We need the bottom roller that carries a tracked underwater crawler on its rubber track, 360 a year. Measure from the roller's mid-plane. The track's inner face is flat except for two rows of guide horns, which together span 24 mm to each side and stand 20 high. The roller turns on two 6204 bearings (20 x 47 x 14), whose inner faces lie 32 out, on a fixed axle that is 26 thick between them. At each end a floating face seal needs a square seat, 54 in diameter and 9 deep. The standing collar starts 58 out, and the seal wants a 2 mm gap. The inside is filled with oil through an M10 x 1 taper plug, 8 long. The track beam passes 122 above the running face. One roller may carry a whole side's weight, 2.2 kN, at 15 m/min in gritty water.

The horns shape this roller. Its treads are 90 in diameter, and a waist of 46, 56 wide, lets the horns pass with 2 mm above them and 4 at each side. That leaves two 28 mm treads, which lie almost over the bearings, so the 2.2 kN hardly bends the 7 mm wall of the waist. Sharp inner edges on the treads would cut the horns' rubber when a turn pushes the track 4 mm sideways. So they have the same 2 mm chamfer as the outer edges, which leaves 24 mm of each tread flat.

I turn it from C45 bar, which stands up to grit better than mild steel. The length of 112 gives the seals their 2 mm gap. Each end has the 54 x 9 seat, then a bearing bore of 46.98, lightly tight because the outer ring turns. The shoulders stop 0.1 short of the bearings, so they don't load them sideways. The second set-up is held on the finished tread, to keep both bores true to it.

The oil hole goes in the waist, the only place where a radial hole misses treads and bearings. The plug, sunk 0.6, ends 1.4 clear of the axle.

The model, in CadQuery:

```python
"""Roller."""

import cadquery as cq

PLUG_M = 10
SEAL_POCKET = (54, 9)

ROLLER_D = 90
ROLLER_W = 112
WHEEL_BEARING = (20, 47, 14)  # 6204, in oil
WHEEL_SEAT = 32
WHEEL_HOLE = 32
WHEEL_FIT, WHEEL_SHOULDER = WHEEL_BEARING[1] - 0.02, WHEEL_SEAT - 0.1  # the turning outer rings sit lightly tight (M7), and the shoulders don't load them
WHEEL_END = [(SEAL_POCKET[0] / 2, ROLLER_W / 2, 0.7), (SEAL_POCKET[0] / 2, ROLLER_W / 2 - SEAL_POCKET[1]), (WHEEL_FIT / 2, ROLLER_W / 2 - SEAL_POCKET[1], 0.5),
             (WHEEL_FIT / 2, WHEEL_SHOULDER), (WHEEL_HOLE / 2, WHEEL_SHOULDER)]
WHEEL_BORE = WHEEL_END + [(r, -z, *edge) for r, z, *edge in WHEEL_END[::-1]]
WAIST_D, WAIST_W = 46, 56
ROLLER = [(ROLLER_D / 2, -ROLLER_W / 2, 2), (ROLLER_D / 2, -WAIST_W / 2, 2), (WAIST_D / 2, -WAIST_W / 2), (WAIST_D / 2, WAIST_W / 2),
          (ROLLER_D / 2, WAIST_W / 2, 2), (ROLLER_D / 2, ROLLER_W / 2, 2), *WHEEL_BORE]  # the treads' inner edges are chamfered to spare the track's horns
WHEEL_PLUG_Z = -21


def chamfered(points):
    """A turned outline with its chamfers as plain points."""
    out = []
    for before, p, after in zip(points[-1:] + points, points, points[1:] + points[:1]):
        here = cq.Vector(*p[:2])
        out += [(here + (cq.Vector(*q[:2]) - here).normalized() * p[2]).toTuple()[:2] for q in (before, after)] if len(p) > 2 else [p]
    return out


roller = cq.Workplane("XZ").polyline(chamfered(ROLLER)).close().revolve(360, (0, 0), (0, 1))

# A filling hole through the waist's wall, for a taper plug DIN 906
oil_port = cq.Workplane("XZ", origin=(0, 0, WHEEL_PLUG_Z)).circle(PLUG_M / 2).extrude(-(WAIST_D / 2 + 1))

result = roller.cut(oil_port)
```
